A microplate stacker's carrier slides on a 338 mm ball-guide rail, and the spine holds that rail and the belt drive. Taking x from the centreline and y from the housing's front face, it rests on bulkheads at y 21 and 267 (fixed from below at x -11 and 20) and a post at y 145.5 (x -13 and 20), passes forward through a housing notch from x -7 to 28, and ends against the rear panel at y 328.5, which two M3 screws at x -29 and -11 fasten to its rear edge. The rail lies at x 0 from y -10; the belt at x 20 runs from a 28 mm square motor hung at y 314 to an idler at y -5, which needs 3 mm of adjustment and sits 0.5 mm above the deck; a home switch reaches x -33.5, the carrier's flag at x -20 must stop at y 19 and 324, and the arm may press 60 N on the carrier 193 mm ahead of its guide block. Plan on 500 a year.

One flat plate keeps rail, motor and idler in line. I use 6 mm 6061-T6, laser-cut, drilled and tapped in a jig, and anodised.

The arm's press makes 60 x 193 = 11,600 N mm. Even if it all reached the section over the front bulkhead, where three threads leave 44 mm of width, the stress would be 11,600 / (44 x 6² / 6) = 44 MPa.

The plate is 53 mm wide through the frame. Its nose narrows to 33 mm and clears the notch by 1 mm a side. The tail widens to 74 mm, because the motor reaches x 34 and the switch x -33.5.

The idler's screw slides in a milled slot 3.2 mm wide, so an 8 mm washer bears well on both sides. That washer is 2 mm thick and the idler leaves only 0.5 mm, so a recess takes the other 1.5 mm. Reamed holes at y 17.5 and 325.5 hold 3 mm pins that stop the flag.

The part in build123d (millimetres):

```python
"""Spine."""

from build123d import *

NEST_L = 128.4
NEST_YS = (-91, -181)
FOOT_H = 10
HOUSING_X = 80
SHEET = 1.5
SOFFIT_Z = 71
TAIL_Y = 330
GATE_Z = 155
SOCKET_Y = 308
USB_X = -20
USB_HOLES = [(10.5, 0), (-10.5, 0)]
FLOOR_Z = 14
PLATE_T = 6
FRONT_Y = 24
REAR_Y = 264
SILL_Z = 94.5
SPINE_Z = 109
POST_T = 8
OUTER_X = HOUSING_X - SHEET
INNER_X, EDGE_X = OUTER_X - PLATE_T, OUTER_X - PLATE_T / 2
TOWER_Y, DECK_Z = FRONT_Y - PLATE_T, SPINE_Z + PLATE_T
BOARD_T = 1.6
BOARD_Z = 240
BOARD_GAP = 5
BOARD_HOLES = [(0, -11), *[(u, v) for u in (-61, 61) for v in (-50, 50)]]
MAGAZINE_YS = (87, 204)
WALL_Y = 47.6
FRAME_X = 77
BOSS_X = 81
STUD_Z = 169
HANDLE_Z = 556
HANDLE_W = 17
SLEEVE = 0.6
BAR_W = 18
BAR_T = 2
BAR_Z = HANDLE_Z - HANDLE_W / 2 - SLEEVE - BAR_W / 2
HEEL_Z = 165.5
DOG_GAP = 0.8
CAM_X = 73
CAM_Z = 151
CAM_D = 7.94
CAM_YS = (35, 275.5)
CAM_FLAG_R = 14
CAM_SPACER = 23
COUPLING_L = 16
COUPLING_HUB = 5
SEAT_BAR_Z = 143
LOCK_FRONT = (92, 77, 164.5)
GUIDE_H = 10
SHAFT_FLAT = 0.5
POST_Y = sum(MAGAZINE_YS) / 2
LIFT_RAIL_Y = POST_Y - POST_T / 2 - MAGAZINE_YS[0]
LIFT_NUT_Z = 44.5
LIFT_BLOCK_Z = 34
FORK_Z = 51
FORK_T = 2
LIFT_FLAG_X = 18
LIFT_HOME = 1
ARM_HOME = 5
BELT_X = 20
BELT_Z = 120
IDLER_Y = -5
DRIVE_Y = 314
IDLER_SHIFT = 1.5
IDLER_SLOT = 3.2
IDLER_RECESS = 10
IDLER_SEAT_Z = 113.5
CLAMP_Y = 7
CARRIER_BLOCK_Y, FLAG_X, FLAG_YS, CARRIER_RANGE = 12, -20, (20, 28), (-1, 296)
BRIDGE_Z = DECK_Z + GUIDE_H
BRIDGE_T = 6
ARM_SCREW = (-34, -3.5)
ARM_BLOCK_Z = 264
SHELF_Z = 287
ARM_FLAG_X = -44
WRIST_CENTRES = 71.6
WRIST_BELT_Z = 254
WRIST_MOTOR_Z = 260
EAR_X = 40
EAR_Y = -34
WRIST_Y = -171
BEAM_Z, BEAM_TOP, POSTS, POST_H = 237, 249, ((-7, -55), (7, -55), (0, -139)), 38
LINK_Z = 222
BOX_X = 34
BOX_Y = 41
BOX_TOP = 230
BOX_COVER = 2
FINGER_Y = 45
FINGER_HOLES = ((-6, 196), (-6, 186), (16, 186))
BRACKET_X = 8.5
OVAL_Z = 211
WRIST_MOTOR_Y = WRIST_Y + WRIST_CENTRES
UP, DOWN, RIGHT, LEFT, BACK, FORE = (0, 0, 1), (0, 0, -1), (1, 0, 0), (-1, 0, 0), (0, 1, 0), (0, -1, 0)
SIDES, PRESS = (1, -1), 0.02
CUT = Mode.SUBTRACT
UNDER = (Align.CENTER, Align.CENTER, Align.MAX)


def at(x, y, z, out=UP, x_dir=None):
    return Plane((x, y, z), x_dir=x_dir, z_dir=out).location


HERE, HALF_TURN = Location(), Rot(Z=180)
MAGAZINES = [Pos(Y=y) for y in MAGAZINE_YS]
FLANKS = [m * turn for m in MAGAZINES for turn in (HERE, HALF_TURN)]
LIFTS = [MAGAZINES[0], MAGAZINES[1] * HALF_TURN]
GRIPPER = Pos(Y=NEST_YS[0])
JAWS = [GRIPPER, GRIPPER * HALF_TURN]
CAMS = [Pos(CAM_X, 0, CAM_Z), Pos(-CAM_X, 0, CAM_Z) * Rot(Y=180)]
CAM_MOTORS = [c * at(0, REAR_Y + PLATE_T + CAM_SPACER, 0, FORE, LEFT) for c in CAMS]
COUPLINGS = [c * at(0, CAM_YS[1] - COUPLING_HUB, 0, BACK, LEFT) for c in CAMS]
COUPLING_BORES = ((CAM_D, COUPLING_HUB / 2), (4, COUPLING_L - COUPLING_HUB / 2))
PULLEYS = [Pos(BELT_X, DRIVE_Y, BELT_Z), at(0, WRIST_MOTOR_Y, WRIST_BELT_Z, DOWN, RIGHT)]
BOARD = at(0, REAR_Y + PLATE_T + BOARD_GAP, BOARD_Z, BACK, LEFT)
SENSORS = [*[at(-LIFT_FLAG_X, POST_Y - s * POST_T / 2, LIFT_NUT_Z + LIFT_HOME, (0, -s, 0), LEFT) for s in SIDES],
           at(FLAG_X, 316, DECK_Z, UP, LEFT), at(ARM_FLAG_X, TOWER_Y, BEAM_TOP + 12.5 + ARM_HOME, FORE, LEFT)]
PLATE_SENSOR = at(32, TOWER_Y, GATE_Z + 12, FORE, RIGHT)


def square(u, v, across, along=None):
    """The four corners of a hole pattern."""
    return [(u + i * across / 2, v + j * (along or across) / 2) for i in SIDES for j in SIDES]


SCREWS = {
    "sides": ("Cap screw M3x10", [at(s * EDGE_X, y, FOOT_H, DOWN) for s in SIDES for y in (60, 228)]),
    "post": ("Cap screw M3x10", [at(x, POST_Y, FOOT_H, DOWN) for x in (-26, 18)]),
    "front bulkhead": ("Button screw M3x12", [at(s * EDGE_X, TOWER_Y, z, FORE) for s in SIDES for z in (34, 122, 148, 182)]),
    "rear bulkhead": ("Button screw M3x12", [at(s * EDGE_X, REAR_Y + PLATE_T, z, BACK) for s in SIDES for z in (34, 122)]),
    "spine": ("Button screw M3x12", [at(x, POST_Y, DECK_Z) for x in (-13, 20)]),
    "sills": ("Cap screw M3x20", [at(x, 0, SILL_Z, DOWN) for x in (-11, 20)], [Pos(Y=FRONT_Y - 3), Pos(Y=REAR_Y + 3)]),
    "board": ("Button screw M3x12", [BOARD * Pos(u, v, BOARD_T) for u, v in BOARD_HOLES]),
    "panel foot": ("Button screw M3x6", [at(s * 50, 277, FLOOR_Z + SHEET) for s in SIDES]),
    "panel top": ("Black screw M3x8", [at(x, TAIL_Y, SPINE_Z + 3, BACK) for x in (-29, -11)]),
    "usb": ("Button screw M2.5x4", [at(USB_X + x, SOCKET_Y, SOFFIT_Z, DOWN) for x, _ in USB_HOLES]),
    "housing": ("Black screw M3x8", [at(s * HOUSING_X, y, 128, (s, 0, 0)) for s in SIDES for y in (40, 61)]),
    "housing side": ("Black screw M3x8", [at(HOUSING_X, y, 22, RIGHT) for y in (84, 212)]),
    "front cover": ("Tapping screw 4.2x16", [at(s * 75, FRONT_Y, z, BACK) for s in SIDES for z in (200, 345)]),
    "rear cover": ("Tapping screw 4.2x16", [at(s * 73, REAR_Y, z, FORE) for s in SIDES for z in (227, 317)]),
    "lift sensors": ("Button screw M3x5", [s * Pos(10, 0, 1.5) for s in SENSORS[:2]]),
    "carrier sensor": ("Button screw M3x6", [SENSORS[2] * Pos(10, 0, 1.5)]),
    "arm sensor": ("Button screw M3x6", [SENSORS[3] * Pos(10, 0, 1.5)]),
    "plate sensor": ("Button screw M3x12", [PLATE_SENSOR * Pos(s * 5, 2, 7) for s in SIDES]),
    "lift motors": ("Cap screw M3x8", [at(x, y, FOOT_H, DOWN) for m in MAGAZINE_YS for x, y in square(0, m, 31)]),
    "lift rails": ("Cap screw M3x8", [o * at(0, LIFT_RAIL_Y - 3, z + k, FORE) for o, z in zip(LIFTS, (22, 42)) for k in (0, 60)]),
    "lift block": ("Cap screw M3x8", [at(x, LIFT_RAIL_Y - GUIDE_H - 5.5, z, FORE) for x, z in square(0, LIFT_BLOCK_Z, 15, 10)], LIFTS),
    "lift nut": ("Cap screw M3x12", [at(0, s * 8, FORK_Z + FORK_T) for s in SIDES], LIFTS),
    "fork": ("Cap screw M3x8", [at(0, 30, FORK_Z + FORK_T)], LIFTS),
    "carrier guide": ("Cap screw M3x8", [at(0, y, DECK_Z + 3) for y in (-1, 19, 119, 219, 319)]),
    "carrier motor": ("Button screw M2.5x10", [at(x, y, DECK_Z) for x, y in square(BELT_X, DRIVE_Y, 23)]),
    "bridge": ("Countersunk screw M3x8", [at(x, y, BRIDGE_Z + BRIDGE_T - 0.5) for x, y in square(0, CARRIER_BLOCK_Y, 15, 16)]),
    "idler": ("Button screw M3x25", [at(BELT_X, IDLER_Y, BELT_Z + 4.5)]),
    "belt clamp": ("Button screw M3x12", [at(BELT_X + 0.5, CLAMP_Y, BRIDGE_Z + BRIDGE_T)]),
    "rails": ("Button screw M3x25", [at(s * (NEST_L / 2 + SHEET), y, BRIDGE_Z + 3, (s, 0, 0)) for s in SIDES for y in (-5, 6)]),
    "ears": ("Button screw M3x16", [at(s * EAR_X, EAR_Y + 5, BRIDGE_Z + 3, (-s, 0, 0)) for s in SIDES]),
    "strips": ("Button screw M2.5x10", [at(s * (NEST_L / 2 + SHEET), y + k * 27, 125, (s, 0, 0)) for s in SIDES for y in NEST_YS for k in SIDES]),
    "pulley": ("Set screw M3x4", [at(6, 0, 7, RIGHT)], PULLEYS),
    "seat": ("Button screw M3x16", [at(EDGE_X, s * 31, SEAT_BAR_Z) for s in SIDES], FLANKS),
    "cam motor": ("Cap screw M2.5x30", [at(0, s * 14, -1.5, DOWN) for s in SIDES], CAM_MOTORS),
    "cam flag": ("Cap screw steel M3x16", [at(1.5 - CAM_FLAG_R, REAR_Y - 4.5, 0, LEFT)], CAMS),
    **{name: (f"Set screw M3x{length}", [at(d / 2 - SHAFT_FLAT + length, 0, z, RIGHT)], COUPLINGS)
       for name, length, (d, z) in zip(("shaft hub", "motor hub"), (4, 6), COUPLING_BORES)},
    "front blocks": ("Countersunk screw M3x20", [at(s * LOCK_FRONT[0], MAGAZINE_YS[0] + k * 8, 139, (s, 0, 0)) for s in SIDES for k in SIDES]),
    "rear blocks": ("Button screw M3x16", [at(s * INNER_X, y, 129, (-s, 0, 0)) for s in SIDES for y in (205, 250)]),
    "wall": ("Cap screw M3x8", [at(FRAME_X - 3, y, 181, RIGHT) for y in (-36, 0, 36)], FLANKS),
    "stud": ("Cap screw M4x5", [at(BOSS_X, 0, STUD_Z, RIGHT)], FLANKS),
    "dog": ("Set screw M4x8", [at(74.1, s * 17, HEEL_Z + DOG_GAP - 8, DOWN) for s in SIDES], FLANKS),
    "cross bar": ("Pan screw M4x6", [at(s * 61.5, -WALL_Y - BAR_T, BAR_Z, FORE) for s in SIDES], MAGAZINES),
    "arm guide": ("Cap screw M3x8", [at(0, TOWER_Y - 3, z, FORE) for z in (170, 230, 290)]),
    "arm block": ("Cap screw M3x16", [at(x, TOWER_Y - GUIDE_H - 13.5, z, FORE) for x, z in square(0, ARM_BLOCK_Z, 15, 16)]),
    "arm nut": ("Cap screw M3x16", [at(ARM_SCREW[0] + s * 8, ARM_SCREW[1], BEAM_TOP + 12.5) for s in SIDES]),
    "arm motor": ("Countersunk screw M3x12", [at(x, y, SHELF_Z, DOWN) for x, y in square(*ARM_SCREW, 31)]),
    "shelf": ("Button screw M3x12", [at(ARM_SCREW[0] + s * 9, FRONT_Y, SHELF_Z + POST_T / 2, BACK) for s in SIDES]),
    "beam": ("Cap screw M4x16", [at(0, y, BEAM_Z + 4.5, DOWN) for y in (-9, 2)]),
    "wrist motor": ("Cap screw M2.5x20", [at(x, y, WRIST_MOTOR_Z - 16.5, DOWN) for x, y in square(0, WRIST_MOTOR_Y, 23)]),
    "wrist pulley": ("Set screw M3x4", [at(0, WRIST_Y + 9.5, WRIST_BELT_Z + 7, BACK)]),
    "arm cover": ("Cap screw M3x8", [at(x, y, BEAM_TOP + POST_H + 2) for x, y in POSTS]),
    "link": ("Button screw M3x35", [at(s * 9, 11 - BOX_Y, LINK_Z, BACK) for s in SIDES], [GRIPPER]),
    "box covers": ("Black screw M3x8", [at(s * (BOX_X + BOX_COVER), k * 35, LINK_Z, (s, 0, 0)) for s in SIDES for k in SIDES], [GRIPPER]),
    "bracket": ("Button screw M2.5x8", [at(-28, s * 24, BOX_TOP) for s in SIDES], [GRIPPER]),
    "grip motor": ("Button screw M2.5x4", [at(BRACKET_X + 1.5, s * 14, OVAL_Z, RIGHT) for s in SIDES], [GRIPPER]),
    "grip cam": ("Set screw M3x3", [at(0, 0, OVAL_Z + 4.5)], [GRIPPER]),
    "finger": ("Cap screw M3x8", [at(x, -FINGER_Y - SHEET, z, FORE) for x, z in FINGER_HOLES], JAWS),
}
CLEARANCE = {2: 2.4, 2.5: 2.9, 3: 3.4, 4: 4.5, 4.2: 4.5}


def screw_size(kind):
    return [float(n) for n in kind.split()[-1].lstrip("M").split("x")]


def seats(group, origin=HERE):
    """Where the heads of a group of screws bear, as seen from an origin."""
    _, places, origins = (*SCREWS[group], [HERE])[:3]
    return [origin.inverse() * o * p for o in origins for p in places]


def bore(places, d, depth):
    with Locations(*places):
        Cylinder(d / 2, depth, align=UNDER, mode=CUT)


def clear(*groups, origin=HERE, sunk=0, play=0):
    """Clearance holes for groups of screws, counterbored if sunk."""
    for group in groups:
        kind = SCREWS[group][0]
        d, length = screw_size(kind)
        bore(seats(group, origin), CLEARANCE[d] + play, length)
        with Locations(*[seat * Pos(Z=sunk) for seat in seats(group, origin)]):
            if kind.startswith("Countersunk"):
                Cone(0, 3.4 + sunk, 3.4 + sunk, align=UNDER, mode=CUT)
            elif sunk:
                Cylinder(d + play / 2, sunk, align=UNDER, mode=CUT)


def tap(*groups, origin=HERE, past=2):
    """Tapped holes that end past the screws' tips."""
    for group in groups:
        d, length = screw_size(SCREWS[group][0])
        bore(seats(group, origin), d, length + past)


def level(z):
    return Plane.XY.offset(z)


def outline(*corners, mode=Mode.ADD):
    """A polygon in the open sketch; a corner's third number is its radius."""
    face = Face(Wire.make_polygon([c[:2] for c in corners]))
    for u, v, r in (c for c in corners if len(c) == 3):
        face = face.fillet_2d(r, [face.vertices().sort_by_distance((u, v, 0))[0]])
    add(face, mode=mode)


CARRIER_STOPS = [Pos(FLAG_X, y + end + k, SPINE_Z) for y, end, k in zip(FLAG_YS, CARRIER_RANGE, (-1.5, 1.5))]
slotted = True

with BuildPart() as p:
    with BuildSketch(level(SPINE_Z)):
        outline((-26, 2), (-6, 2), (-6, IDLER_Y - 9, 4), (27, IDLER_Y - 9, 4), (27, 286), (37, 296), (37, TAIL_Y - SHEET),
                (-37, TAIL_Y - SHEET), (-37, 296), (-26, 286))
        with Locations((BELT_X, DRIVE_Y)):
            Circle(11.2, mode=CUT)  # NEMA 11
    extrude(amount=PLATE_T)
    if slotted:  # the idler shifts on a thick washer to tension the belt
        for width, z in ((IDLER_RECESS, IDLER_SEAT_Z), (IDLER_SLOT, SPINE_Z)):
            with BuildSketch(level(z)), Locations((BELT_X, IDLER_Y)):
                SlotCenterToCenter(2 * IDLER_SHIFT, width, rotation=90)
            extrude(amount=PLATE_T, mode=CUT)
    clear("spine", "carrier motor")
    tap("sills", "carrier guide", "carrier sensor", "panel top")
    bore([s * Pos(Z=PLATE_T) for s in CARRIER_STOPS], 3 - PRESS, PLATE_T)

result = p.part
```
